A cargo tray on the back of an outdoor wheelchair is a 3 mm steel sheet 390 mm wide, with 22 mm lips folded down at both sides and the rear. Its front edge is flat and needs stiffening from below. The lips are bent to an inside radius of 4 mm. The tray is bolted down 95 mm either side of its middle, the front bolts 90 mm behind the front edge, and its support arms pass about 30 mm below the sheet there. Allow 300 N on a front corner: half of 20 kg of cargo, with jolts. 800 a year.

Three sides of the tray have a lip and the fourth has none, so a closed section welded under that edge does the lip's work. I use 20 × 20 × 1.5 mm box tube in S235. At 20 mm deep it stays within the 22 mm lips and clears the arms below by about 10 mm.

Its length is 374 mm. That ends it 5 mm short of each side lip, just clear of the 4 mm bend, so it lies flat on the sheet. A corner load acts 100 mm outside the bolts: 300 × 0.1 = 30 N m, about 50 MPa in the tube even if it takes all of that bending. It rests on neither bolts nor arms, though, so the sheet and its side lips must carry the load 90 mm back to the front bolts: 300 × 0.09 = 27 N m, about 60 MPa in one lip with the 25 mm of sheet beside it. The lips stand nearly 100 mm outside the bolts, so the flat sheet must still bring the load in to them, and neither sum covers that: load a front corner of the first welded tray, bolted down, with 300 N, and see that the sheet springs back flat round the bolts. Two square saw cuts make the part, with no holes, and it is powder coated after welding.

CAD program (FreeCAD, mm):

```python
"""Tray tube."""

import FreeCAD as App
import Part
from FreeCAD import Vector

BOX_R = 3  # outside corner of thin-walled box tube
TRAY_W = 390
REST_TUBE = 20


def rounded_bar(w, h, length, r):
    bar = Part.makeBox(w, h, length, Vector(-w / 2, -h / 2, 0))
    return bar.makeFillet(r, [e for e in bar.Edges if e.BoundBox.ZLength > length / 2])


def box_tube(w, h, wall, length, r=BOX_R):
    """Along z from 0."""
    outside = rounded_bar(w, h, length, r)
    inside = rounded_bar(w - 2 * wall, h - 2 * wall, length, r - wall)
    return outside.cut(inside)


result = box_tube(REST_TUBE, REST_TUBE, 1.5, TRAY_W - 16)
Part.show(result)
```
